- Protects the rear middle of a foam wing from the rubber bands that tie it down, and keeps its two halves in line.
- Datum: wing root's leading edge on the flat underside; x aft, z up.
- The upper skin falls straight from z = 16.3 at x = 168 to 7.4 at x = 214.
- The wing's rear edge here is a step at x = 214. A notch in it, 77 mm wide with 16 mm corners, runs forward to x = 196. A fixed pylon stands in the notch, 2 mm clear all round.
- Each half has a 7.4 mm hole at x = 182, y = ±26, with its floor at z = 6.5.
- Bands cross the edge at y = ±47 and ±53. Each side feels about 39 N down and 61 N forward.
- The foam crushes at 0.2 MPa.
- Outdoors, removed by hand; 3,000 a year.

The forward pull decides this part. A plain cap would slide or dig into the foam's edge, so the guard turns down into a flange that lines both the step and the notch. Per side it bears on about 18 x 7 mm at the step and 38 x 10.6 mm at the notch's front, some 530 mm². That makes 61 / 530 = 0.12 MPa, below crushing.

It is injection-moulded in ABS with a nominal 1.5 mm wall, which leaves about 0.4 mm to the pylon. The flange stops 0.3 mm above the wing's underside, so it never lifts the wing off its seat. A 0.75 mm fillet stiffens the inner corner where skin meets flange.

The top is 114 mm wide, which carries the outer bands at ±53. Two hollow pegs, 7 mm at their roots, drop into the holes and key the halves together. Being hollow, they leave no 7 mm lump to sink. Their wall is still 1.3 mm at the root, 87% of the skin where about 60% is the usual limit, so a faint ring may show on top; it doesn't weaken the guard.

The part in build123d (millimetres):

```python
"""Rear guard."""

from build123d import *

SKIN = 1.5  # wall of the injection mouldings
EDGE = 3.2
CHORD = 236
WING_HINGE = 172
AILERON_T = 15.5
WING_SLOPE = (AILERON_T - EDGE) / (CHORD - WING_HINGE)
NOTCH = (196, 38.5, 214, 62, 112)  # round the pylon and the bands: front, half width, step, its half width, where it runs out
GUARD_HALF = 57
REAR_GUARD = 168
GUARD_PEGS, GUARD_PEG_Y, GUARD_PEG_D = [(20, 15), (182, 7)], 26, 7  # x and bottom; they key the two panels together
GUARD_FOOT, GUARD_FILLET = 0.3, 0.75  # the rear guard's flange lines the wing's notch down to this height, and spreads the bands' pull over it
UP = (Align.CENTER, Align.CENTER, Align.MIN)
RIGHT = (0, 1, 0)


def wedge_top(x):
    return EDGE + WING_SLOPE * (CHORD - x)


def both_sides(edge):
    """An outline from its right half."""
    return [(x, -y) for x, y in edge if y] + edge[::-1]


def outline(points, corner=0):
    """A sketch through points, with round corners."""
    with BuildSketch() as sketch:
        turn = sum(a[0] * b[1] - b[0] * a[1] for a, b in zip(points, [*points[1:], points[0]]))
        Polygon(*(points if turn > 0 else points[::-1]), align=None)
        if corner:
            fillet(sketch.vertices(), corner)
    return sketch.sketch


def side_prism(sketch, y0, y1):
    """A side view, extruded from y0 to y1."""
    with BuildPart() as prism:
        extrude(Plane.XZ.offset(-y0) * sketch, y1 - y0, dir=RIGHT)
    return prism.part


def pylon_plan(gap):
    """The pylon's footprint in the wing's centre notch."""
    with BuildSketch() as plan:
        with Locations((NOTCH[0] + gap + 40, 0)):
            RectangleRounded(80, 2 * (NOTCH[1] - gap), 16 - gap)
    return plan.sketch


def guard_pegs(x, low, top):
    with BuildPart() as hollow_pegs:
        with Locations((x, GUARD_PEG_Y, low), (x, -GUARD_PEG_Y, low)):
            Cone(GUARD_PEG_D / 2 - 0.2, GUARD_PEG_D / 2, top - low, align=UP)
            Cone(GUARD_PEG_D / 2 - 1.1, GUARD_PEG_D / 2 - 1.3, top - low, align=UP, mode=Mode.SUBTRACT)
    return hollow_pegs.part


step, (x, low) = NOTCH[2], GUARD_PEGS[1]
top = wedge_top(REAR_GUARD) + SKIN
with BuildPart() as room:  # for the wing, under the skin and ahead of the flange
    with BuildSketch():
        with Locations((step + 0.15, 0)):
            Rectangle(step, 4 * GUARD_HALF, align=(Align.MAX, Align.CENTER))
        add(pylon_plan(0.15), mode=Mode.SUBTRACT)
    extrude(amount=top, taper=0.6)
    add(side_prism(outline([(REAR_GUARD - 5, -1), (CHORD, -1), (CHORD, wedge_top(CHORD)), (REAR_GUARD - 5, wedge_top(REAR_GUARD - 5))]), -GUARD_HALF - 5, GUARD_HALF + 5), mode=Mode.INTERSECT)
    fillet(room.faces().sort_by(Axis.Z)[-1].edges().filter_by_position(Axis.X, NOTCH[0], CHORD), GUARD_FILLET)
side = [(REAR_GUARD, GUARD_FOOT), (step + SKIN - 0.1, GUARD_FOOT), (step + SKIN, wedge_top(step + SKIN) + SKIN / 2), (step, wedge_top(step) + SKIN), (REAR_GUARD, top)]
with BuildPart() as guard:
    add(side_prism(outline(side), -GUARD_HALF, GUARD_HALF))
    with BuildSketch(Plane.XY.offset(top)):
        add(outline(both_sides([(REAR_GUARD, GUARD_HALF - 3), (REAR_GUARD + 20, GUARD_HALF), (CHORD, GUARD_HALF)]), 6))
        add(pylon_plan(SKIN + 0.1), mode=Mode.SUBTRACT)
    extrude(amount=-top, taper=0.6, mode=Mode.INTERSECT)
    add(room.part, mode=Mode.SUBTRACT)
    add(guard_pegs(x, low, wedge_top(x) + SKIN / 2))

result = guard.part
```
